A reel at the rear of a bolting rig carries a coil of steel strand weighing 850 kg, 1,220 mm outside and 860 mm inside. This part is the reel's inner side wall, which stops the turns from creeping off sideways. All sizes are about the reel's axis. The wall is welded round a hub 140 mm in diameter. Six evenly spaced arms, 50 mm thick, stand on it between radii of 310 and 429 mm and carry the coil's bore; the wall takes up to half the coil's weight from them. A rim 1,290 mm outside, 6 mm thick and 60 mm wide is welded on along the wall's edge and reaches over the coil. Fixed guard rollers round the reel come in to a radius of 660 mm. The reel turns slowly, pulled by the strand. Twenty are made each year.

This is a disc of 10 mm S355, cut in one pass and welded in. At 1,290 mm across it stands 35 mm proud of a full coil all round, and still clears the guard rollers by 15 mm. It is flush with the rim, inside which a full coil has 29 mm of room.

The coil's share is at most 850 x 9.81 / 2 = 4.2 kN, and it lies in the plane of the disc, where 10 mm is ample. The thickness is for turns that press sideways, and for staying flat while the arms are welded on.

Six 150 mm holes on a 400 mm circle take out 8 kg. They sit midway between the arms, so each arm has solid plate from its foot to the hub. They leave 50 mm of plate between neighbours and 54.5 mm round the hub's hole.

The hole for the hub is 141 mm. At 140 mm, the hub's own size, there would be no play, and a cut hole that comes out a few tenths small wouldn't go over the hub. The weld closes the 0.5 mm all round.

CAD program (build123d, mm):

```python
"""Reel back."""

import math
from build123d import *

CUT = Mode.SUBTRACT


def polar(r, angle, x=0, y=0):
    return x + r * math.cos(math.radians(angle)), y + r * math.sin(math.radians(angle))


def ring(d, count, start=0, x=0, y=0):
    return [polar(d / 2, start + 360 * k / count, x, y) for k in range(count)]


def turn_at(a, b, c):
    """The signed angle by which the way a-b-c turns at b."""
    return (math.atan2(c[1] - b[1], c[0] - b[0]) - math.atan2(b[1] - a[1], b[0] - a[0]) + math.pi) % (2 * math.pi) - math.pi


def rounded_way(corners, closed):
    """Lines and arcs through corners [(vector, radius)]."""
    arcs = []
    for k, (p, r) in enumerate(corners):
        if not r:
            arcs.append((p, p, p))
            continue
        back, ahead = (corners[k - 1][0] - p).normalized(), (corners[(k + 1) % len(corners)][0] - p).normalized()
        half = math.radians(back.get_angle(ahead)) / 2
        arcs.append((p + back * (r / math.tan(half)), p + (back + ahead).normalized() * (r / math.sin(half) - r), p + ahead * (r / math.tan(half))))
    with BuildLine() as line:
        for k, (start, middle, end) in enumerate(arcs):
            if (k or closed) and (start - arcs[k - 1][2]).length > 1e-4:
                Line(arcs[k - 1][2], start)
            if corners[k][1]:
                ThreePointArc(start, middle, end)
    return line.wire()


def face_of(outline):
    clockwise = sum(turn_at(outline[k - 2], outline[k - 1], p) for k, p in enumerate(outline)) < 0
    return Face(rounded_way([(Vector(p[0], p[1]), p[2] if len(p) > 2 else 0) for p in outline[:: -1 if clockwise else 1]], True))


REEL_D = 1290
SPOKES = 6
SPOKE_AT = 48
outline = REEL_D
t = 10
holes = {141: [(0, 0)], 150: ring(400, SPOKES, SPOKE_AT)}  # the first goes over the 140 hub with 0.5 all round
windows = ()

with BuildPart() as part:
    with BuildSketch():
        if isinstance(outline, list):
            add(face_of(outline))
        else:
            Circle(outline / 2)
        for d, centres in (holes or {}).items():
            with Locations(*centres):
                Circle(d / 2, mode=CUT)
        if windows:
            add([face_of(window) for window in windows], mode=CUT)
    extrude(amount=t)

result = part.part
```
